On a toy astronaut, picture cards slide down behind an opening in the face. This part borders that opening and closes the space between the helmet's skin and the card.

- Datum: the helmet's flat outer face, at the centre of the visor.
- The helmet skin is 2 mm thick. A second wall behind it ends 4.2 behind the datum; the part must hold the two together.
- Cards, 60 mm wide, slide past 12.4 behind the datum and must not catch.
- A 45 mm circle of picture has to show.
- Space on the helmet: 68 wide, 72 high.
- A child may pull with 90 N at the upper or lower edge. No loose pieces may result.
- It must not be possible to fit it upside down.
- Yearly need: 100,000.

One ABS moulding does the bordering, the closing and the clamping. The band is 63.2 x 67.6 mm and stands 2.2 mm proud, with rounded edges. From it a tunnel with a 1.4 mm wall runs back 12.4 mm to the card. It narrows from 51.6 x 56 to 50.2 x 54.6 mm, which gives draft and still shows the 45 mm circle. Its end is chamfered 0.35 mm so that cards slide over it.

Eight 2.6 mm pegs pass through both walls and are heat-staked to 4.3 mm heads, which saves eight screws. Two pegs stand close to each place where a child can pull. Even one alone would carry 90 N at 90 / 5.3 = 17 MPa. The upper pair is 12 mm apart and the lower 24, so the frame fits one way up. Peg and tunnel roots are rounded against cracking. The eight slotted screws on the front are imitation.

CAD program (build123d, mm):

```python
"""Visor frame. Its front looks toward -y and z points up; the brief's datum lies at x = 0, y = -15, z = 0."""

import math
from functools import cache
from build123d import *

FRONT, REAR = -1, 1
DEPTH = {FRONT: 15, REAR: 18}
LINER = 1.6
DRAFT = 1
ROOT_R = 0.7
INNER_DEPTH = 12.4
VISOR_PROUD = 2.2
VISOR = (31.6, 33.8, 105, 15.5)
VISOR_BAND, TUNNEL_TAPER, TUNNEL_WALL = 5.8, 0.7, 1.4
VISOR_SCREWS = [(0, 30.9, 105), (23.3, 25.3, 35), (28.7, 0, -15), (23.3, -25.3, -25),  # x, z, angle of the slot
                (0, -30.9, 75), (-23.3, -25.3, 35), (-28.7, 0, 20), (-23.3, 25.3, -40)]
MOCK_D, MOCK_RING, MOCK_SLOT, MOCK_DEEP = 2.9, 0.35, 0.5, 0.5
PEG_D, PEG_HEAD_D, PEG_HEAD_H, PEG_ROOT_R = 2.6, 4.3, 1.2, 0.35  # heat-staked pegs
VISOR_PEGS = [(way * x, z) for way in (-1, 1) for x, z in ((29.1, -12), (29.1, 12), (6, 31.8), (12, -31))]
CHANNEL_FRONT = -2.6
FRONT_Y = -DEPTH[FRONT]


def across(y):
    """The sketch plane at depth y: its axes are x and z."""
    return Plane.XZ.offset(-y)


def lean(length, angle=DRAFT):
    return abs(length) * math.tan(math.radians(angle))


def cushion(size, grow=0.0):
    """A rounded rectangle with bowed sides."""
    w, h, bow, corner = (s + grow for s in size)
    with BuildSketch(mode=Mode.PRIVATE) as shape:
        sag_w, sag_h = h * h / (2 * bow), w * w / (2 * bow)
        corners = [((w - sag_w) * i, (h - sag_h) * j) for i, j in ((1, -1), (1, 1), (-1, 1), (-1, -1))]
        with BuildLine():
            for k, middle in enumerate(((w, 0), (0, h), (-w, 0), (0, -h))):
                ThreePointArc(corners[k], middle, corners[(k + 1) % 4])
        make_face()
        fillet(shape.vertices(), corner)
    return shape.face()


def prism(face, at, y0, y1, draft=0.0):
    """A sketch laid at (x, z) and drawn from y0 to y1; with draft it narrows on its way."""
    laid = across(y0) * Pos(*at) * face
    with BuildPart(mode=Mode.PRIVATE) as solid:
        extrude(laid, amount=abs(y1 - y0), dir=(0, math.copysign(1, y1 - y0), 0), taper=draft)
    return solid.solid()


def post(at, d, y0, y1, draft=0.0):
    """A round post along y, d across at y1 and thicker by its draft toward y0."""
    plane = Plane((at[0], y0, at[1]), x_dir=(0, 0, -1), z_dir=(0, y1 - y0, 0))
    if draft:
        return Solid.make_cone(d / 2 + lean(y1 - y0, draft), d / 2, abs(y1 - y0), plane)
    return Solid.make_cylinder(d / 2, abs(y1 - y0), plane)


def peg(at, y0, y1, staked):
    """A peg from y0 through what ends at y1: with its head as staked, or as long as it is moulded."""
    if staked:
        return [post(at, PEG_D, y0, y1, 0.6), post(at, PEG_HEAD_D, y1, y1 + PEG_HEAD_H)]
    proud = PEG_HEAD_H * (PEG_HEAD_D / PEG_D) ** 2
    return [post(at, PEG_D - 2 * lean(proud, 0.6), y0, y1 + proud, 0.6)]


def tunnel(grow, y0, y1):
    """The visor's tapering tunnel between two depths: its inside, or a surface that lies grow further out."""
    crest = FRONT_Y - VISOR_PROUD
    sizes = [grow - VISOR_BAND - TUNNEL_TAPER * (y - crest) / (CHANNEL_FRONT - crest) for y in (y0, y1)]
    return prism(cushion(VISOR, sizes[0]), (0, 0), y0, y1, math.degrees(math.atan2(sizes[0] - sizes[1], y1 - y0)))


@cache
def make_visor_frame(staked=True):
    crest = FRONT_Y - VISOR_PROUD
    with BuildPart() as frame:
        add(prism(cushion(VISOR), (0, 0), FRONT_Y, crest, 2))
        fillet(frame.faces().sort_by(Axis.Y)[0].edges(), 1.9)
        add(tunnel(TUNNEL_WALL, FRONT_Y, CHANNEL_FRONT))
        add(tunnel(0, crest - 1, CHANNEL_FRONT + 1), mode=Mode.SUBTRACT)
        fillet(frame.faces().sort_by(Axis.Y)[0].inner_wires()[0].edges(), 1.6)
        chamfer(frame.faces().sort_by(Axis.Y)[-1].edges(), 0.35)  # the card slides over the tunnel's end
        for x, z, angle in VISOR_SCREWS:  # imitation slotted screws
            with BuildSketch(across(crest + MOCK_DEEP)):
                with Locations((x, z)):
                    Circle(MOCK_D / 2 + MOCK_RING)
                    Circle(MOCK_D / 2, mode=Mode.SUBTRACT)
                    Rectangle(MOCK_D + MOCK_RING, MOCK_SLOT, rotation=angle)
            extrude(amount=1, mode=Mode.SUBTRACT)
        for at in VISOR_PEGS:
            add(peg(at, FRONT_Y, LINER - INNER_DEPTH, staked))
        wall, *pegs = frame.faces().filter_by(Plane.XZ).sort_by(SortBy.AREA)[-1].inner_wires().sort_by(SortBy.LENGTH, reverse=True)
        fillet(wall.edges(), ROOT_R)  # the roots of the tunnel and the pegs, behind the band
        fillet([edge for root in pegs for edge in root.edges()], PEG_ROOT_R)
    return frame.solid()


result = make_visor_frame()
```
